In the left hip of a spring-assisted exoskeleton, this part winds up two cord loops (four 1.2 mm legs, 1,100 N together) at 16 mm radius through 120°; 200 are needed a year. Measured outward from the cords' mid-plane, and in degrees from straight up toward the back, it turns on a 15 mm sleeve between walls at −4.7 and +6.4 mm, under a bridge 21.5 mm from the axis. The loops hang on a 3 × 10 mm pin at 3°, 18.3 mm out, and leave downward at 90°. A 6 mm locking bolt, centred 3.3 mm outward at 45°, reaches in to 18 mm from the axis, has a flat 2 mm ahead of its centreline, and must allow 10° of forward and 20° of backward swing before it touches. With the wearer upright, a 4 mm stop pin stands at 220°, 17 mm out; it sits in the thigh housing, which swings 120° forward round the locked drum and takes the cords' exit with it.

A round drum with a bore is lathe work, so I turn it from 7075 and then mill its openings. It is 42 mm across and 10.7 mm wide, with 0.2 mm free at each wall.

The 17 mm bore takes two flanged polymer bushes, whose flanges sit in 0.9 mm recesses and keep the aluminium off the walls. The groove is 5.2 mm wide, for four cords side by side, and its floor at 15.4 mm puts their centres at 16 mm.

An arc slot 4.2 mm wide gives the stop pin its 120°. It begins at 213°, past the end of the fully wound cord at 210°.

The bolt's notch cuts only the outer flange. It extends 10° forward and 22° back, and its front flank takes about 900 N (17.6 N m at 19.5 mm). Its floor corners have 3 mm radii to spare the metal beside it.

The cord pin drops into a notch from the rim. That notch is blind on the outer side, and the wall closes it on the inner side, which keeps the pin on both flanges.

The model, in CadQuery:

```python
"""Left pulley."""

import math
import cadquery as cq

FLEX = 120
PLAY = 0.1
RUN = 0.04
LEAD = 0.4
HUB_R, HALF = 21, 15  # discs and cheeks; half the section of the thigh housing
PULLEY_FACES = (-4.5, 6.2)
ROPE_R, ROPE_D, ROPE_GROOVE = 16, 1.2, 5.2  # two loops: four legs side by side about x = 0, on a drum of 27 times their diameter
ANCHOR_AT = 3
ANCHOR_R = 18.3
ROPE_PIN_D = 3
ANCHOR_END = 5.6  # the upper pin's notch is blind in the outer flange
BUSH_D = 17
BUSH_FLANGE = 23
BUSH_SUNK = 0.9
BUSH_RECESS = BUSH_FLANGE + 0.6
STOP_R = 17
STOP_AT = 220
STOP_D = 4
STOP_SLOT = 4.2
DOG_AT = 45
DOG_D = 6
DOG_FLAT = 2
FREE_FLEX = 10
NOTCH_R = 15.5
NOTCH_RELIEF = 22
NOTCH_CORNER = 3
BRIDGE_R = 26


def polar(radius, angle, side=0):
    """(y, z) of a point on a ray from the hip axis, or so far to the side of it."""
    a = math.radians(angle)
    return radius * math.sin(a) + side * math.cos(a), radius * math.cos(a) - side * math.sin(a)


def stop_slot(start, end):
    """The way of the stop pin between two angles; its ends bear on the pin."""
    inset = math.degrees((STOP_SLOT - STOP_D - RUN) / 2 / STOP_R)
    first, middle, last = (STOP_AT + a for a in (start + inset, (start + end) / 2, end - inset))
    r = STOP_SLOT / 2
    return (
        cq.Workplane("YZ")
        .moveTo(*polar(STOP_R + r, first))
        .threePointArc(polar(STOP_R + r, middle), polar(STOP_R + r, last))
        .threePointArc(polar(STOP_R, last, r), polar(STOP_R - r, last))
        .threePointArc(polar(STOP_R - r, middle), polar(STOP_R - r, first))
        .threePointArc(polar(STOP_R, first, -r), polar(STOP_R + r, first))
        .close()
        .extrude(HALF, both=True)
    )


def notch():
    """The dog drives against the front flank. Upright, it stands clear of both flanks, so that it goes in and out without load."""
    flanks = (DOG_AT - FREE_FLEX, -DOG_FLAT - PLAY / 2), (DOG_AT + NOTCH_RELIEF, DOG_D / 2)
    floor, mouth = ([polar(radius, *flank) for flank in flanks] for radius in (NOTCH_R, BRIDGE_R))
    corners = [cq.selectors.NearestToPointSelector((HALF / 2, *p)) for p in floor]
    return (
        cq.Workplane("YZ")
        .moveTo(*floor[0])
        .threePointArc(polar(NOTCH_R, DOG_AT), floor[1])
        .lineTo(*mouth[1])
        .lineTo(*mouth[0])
        .close()
        .extrude(HALF)
        .edges("|X")
        .edges(corners[0] + corners[1])
        .fillet(NOTCH_CORNER)
    )


def anchor_notch():
    """The rope's pin drops in from the rim. The loops pull it 25 degrees inward, onto the floor; the blind end and the inner of the two walls beside the drum keep it on both flanges."""
    width = ROPE_PIN_D + PLAY
    return (
        cq.Workplane("YZ", origin=(ANCHOR_END, 0, 0))
        .moveTo(*polar(ANCHOR_R - ROPE_PIN_D / 2 + 3 * width / 2, ANCHOR_AT))
        .slot2D(3 * width, width, 90 - ANCHOR_AT)
        .extrude(-HALF)
    )


def make_left_pulley():
    inner, outer = PULLEY_FACES
    groove = (
        cq.Workplane("YZ")
        .circle(BRIDGE_R)
        .circle(ROPE_R - ROPE_D / 2)
        .extrude(ROPE_GROOVE / 2, both=True)
    )
    return (
        cq.Workplane("XY")
        .polyline([
            (inner, HUB_R),
            (outer, HUB_R),
            (outer, BUSH_RECESS / 2),  # recesses for their flanges
            (outer - BUSH_SUNK, BUSH_RECESS / 2),
            (outer - BUSH_SUNK, BUSH_D / 2),  # H7 seat of the bushes
            (inner + BUSH_SUNK, BUSH_D / 2),
            (inner + BUSH_SUNK, BUSH_RECESS / 2),
            (inner, BUSH_RECESS / 2),
        ])
        .close()
        .revolve(360, (0, 0, 0), (1, 0, 0))
        .edges("%CIRCLE")
        .edges(cq.selectors.RadiusNthSelector(0) + cq.selectors.RadiusNthSelector(-1))
        .chamfer(LEAD)
        .cut(groove)
        .cut(stop_slot(0, FLEX))
        .cut(notch())
        .cut(anchor_notch())
    )


result = make_left_pulley()
```
